I need the screw that pulls an outdoor camera head down into its tripod. It hangs from the head's aluminium half-ball and takes a hand knob from below.

Take the flat floor of the half-ball's hollow as zero. Above it is an M12 thread, 29 mm deep. Below, the knob's brass nut has 23 mm of M12 thread. When clamped, the upper end of that thread sits 45 to 50 mm below zero, depending on the tripod. The knob is blind 28 mm below the same point, so the screw mustn't bottom there. The knob comes right off every time the head is moved, and the screw must stay behind.

Pull is up to 4 kN by hand. It lives in rain and grit. 80 a year.

The knob needs full thread at its lowest position and must not bottom at its highest. An end 72 mm below the floor gives 22 mm of overlap at 50 and leaves 1 mm at 45.

Stainless 303 turns easily and stands the rain. The piece is turned and threaded from both ends, then blackened.

A collar 20 mm across and 5 thick seats on the floor, so the upper end can be tightened hard against it; with high-strength threadlocker it stays put when the knob comes off. A 4 mm relief above the collar lets the thread run out, or the collar wouldn't seat. That relief, 9.4 mm across, is the weakest section: 4000 N / 69 mm² = 58 MPa, which is low for this steel.

The upper thread ends 18 mm in, giving 14 mm of thread including its chamfer. The lower thread starts 30 mm down, well above the nut's highest position. Both ends are chamfered 1.2 mm so the knob starts easily in the dark.

CAD program (build123d, mm):

```python
"""Bowl stud."""

from build123d import *

STUD_M = 12
STUD_IN = 18
STUD_COLLAR = (20, 5)
STUD_L = 72


def outline(*corners):
    """A polygon of (x, y) or (x, y, radius) corners."""
    with BuildSketch() as shape:
        Polygon(*[c[:2] for c in corners], align=None)
        for x, y, *radius in corners:
            if radius and radius[0]:
                fillet(shape.vertices().sort_by_distance((x, y, 0))[0], radius[0])
    return shape.sketch


def turned(profile, mode=Mode.ADD):
    """Revolves a profile of (radius, z) about Z."""
    revolve(Plane.XZ.from_local_coords(outline(*profile)), Axis.Z, mode=mode)


def stud_profile():
    r, (collar, thick) = STUD_M / 2, STUD_COLLAR
    return [(0, STUD_IN), (r - 1.2, STUD_IN), (r, STUD_IN - 1.2), (r, 4), (r - 1.3, 4), (r - 1.3, 0), (collar / 2, 0), (collar / 2, -thick),
            (r, -thick), (r, 1.2 - STUD_L), (r - 1.2, -STUD_L), (0, -STUD_L)]


profile = stud_profile()

with BuildPart() as piece:
    turned(profile)

result = piece.part
```
